- Closes a short oil channel milled into the side of an aluminium valve block, so that oil can pass beneath it from one port to another.
- Datum: the block's flat side face; depths inward, mm.
- Channel: a slot 7.7 long and 2.5 wide with round ends, 4 deep. The ports at its two ends are 2.5 in diameter, and the oil should not be throttled between them.
- The seat round the slot will be bored to suit, up to 9 across. Nothing may stand out of the side face.
- Pressure: return side, charged to about 2 bar. Oil up to 90 °C.
- Fitted once, never removed.
- Two in each damper, 8,000 a year.

A round disc suits a bored seat, and 8 mm is the smallest round size that covers the 7.7 mm slot. At 2 bar the oil lifts it with only 50 mm² x 0.2 MPa = 10 N, so a press fit holds: 8.04 mm in an 8 mm seat.

Thickness follows from the flow. The cap is 2 mm thick and flush, which leaves a channel 2 deep and 2.5 wide. That is 5.0 mm², just more than a port's 4.9.

It is 7075 aluminium, so it and the block grow alike in warm oil and the grip stays. The inner edge tapers to 7.6 over 0.3 mm to start it in the press. The cap is turned and parted off from bar. There is no separate seal, so each block needs a leak test.

The part in build123d (millimetres):

```python
"""Link cap."""

from build123d import *

LINK_CAP_D = 8
LINK_CAP_T = 2
LINK_CAP_OUTSIDE = [(LINK_CAP_D / 2 - 0.2, LINK_CAP_T), (LINK_CAP_D / 2 + 0.02, LINK_CAP_T - 0.3), (LINK_CAP_D / 2 + 0.02, 0)]


def half_section(*points):
    """The section of a turned piece, to revolve about Z."""
    with BuildSketch(Plane.XZ) as sketch:
        with BuildLine():
            for start, end in zip(points, (*points[1:], points[0])):
                if len(end) == 3:
                    RadiusArc(start[:2], end[:2], end[2])
                else:
                    Line(start[:2], end)
        make_face()
    return sketch.sketch


with BuildPart() as cap:
    revolve(half_section((0, LINK_CAP_T), *LINK_CAP_OUTSIDE, (0, 0)), Axis.Z)

result = cap.part
```
